Two flat steel links of a camera lift swing side by side and must move as one frame. A cross member joins them.

- Datum: midpoint between the links, on the member's axis.
- The links' inner faces are at ±48.5 mm and must be held parallel.
- Each link has a hole countersunk from outside for an M6 screw; 10.5 mm of the screw reaches past its inner face.
- A 36 mm diameter actuator crosses between the links, its axis never nearer than 37 mm to the member's.
- Load: if the crawler falls on its side, about 50 N along the member, besides the racking of the frame.
- Constantly wet with sewage, then rinsed.
- Quantity: 80 a year.

The length decides how the frame fits: 97 mm between two faces cut square to the axis. The rest is a plain round bar, because the 50 N load hardly stresses any sensible section.

Drawn 316 bar of 14 mm is used as it comes, and only the ends are faced, chamfered and tapped. The diameter leaves 4 mm of metal round the M6 thread and gives each link a broad ring to seat on, which helps to keep the frame square. It passes the actuator with 12 mm to spare.

The threads are 14 mm deep, so a screw reaching in 10.5 mm clamps the link before it bottoms. A tube with welded ends would save some grams, but it would add a weld and a place for sewage to enter.

CAD program (CadQuery, mm):

```python
"""Link tie."""

import cadquery as cq

EDGE = 0.4
PITCH = {1.6: 0.35, 2.5: 0.45, 3: 0.5, 4: 0.7, 5: 0.8, 6: 1, 8: 1.25, 10: 1, 12: 1.5, 20: 1.5}  # M10, M12 and M20 are fine threads
PLATE_T = 5.6
RAIL_IN = 61
TIE_D = 14
TIE_TAP = 14
BUSH_FLANGE = (22, 1)
LINK_PLAY = 0.3
PLATE_X = RAIL_IN - PLATE_T  # inner face of the plates outside the links, which hold their pivot pins
LINK_X = PLATE_X - LINK_PLAY - BUSH_FLANGE[1] - PLATE_T  # inner face of the links


def tapped_hole(d, depth):
    """A blind thread down -z, with the tap drill's run-out and point."""
    core, drilled = d - PITCH[d], depth + 1.7 * PITCH[d]
    return (
        cq.Workplane("XZ")
        .polyline([
            (0, 0),
            (d / 2, 0),
            (d / 2, -depth),
            (core / 2, -depth),
            (core / 2, -drilled),
            (0, -drilled - 0.3 * core),
        ])
        .close()
        .revolve(360, (0, 0), (0, 1))
    )


hole = tapped_hole(6, TIE_TAP).translate((0, 0, LINK_X))

tie = (
    cq.Workplane("XY")
    .cylinder(2 * LINK_X, TIE_D / 2)
    .faces("|Z")
    .edges()
    .chamfer(EDGE)
    .cut(hole)
    .cut(hole.mirror("XY"))
)

result = tie
```
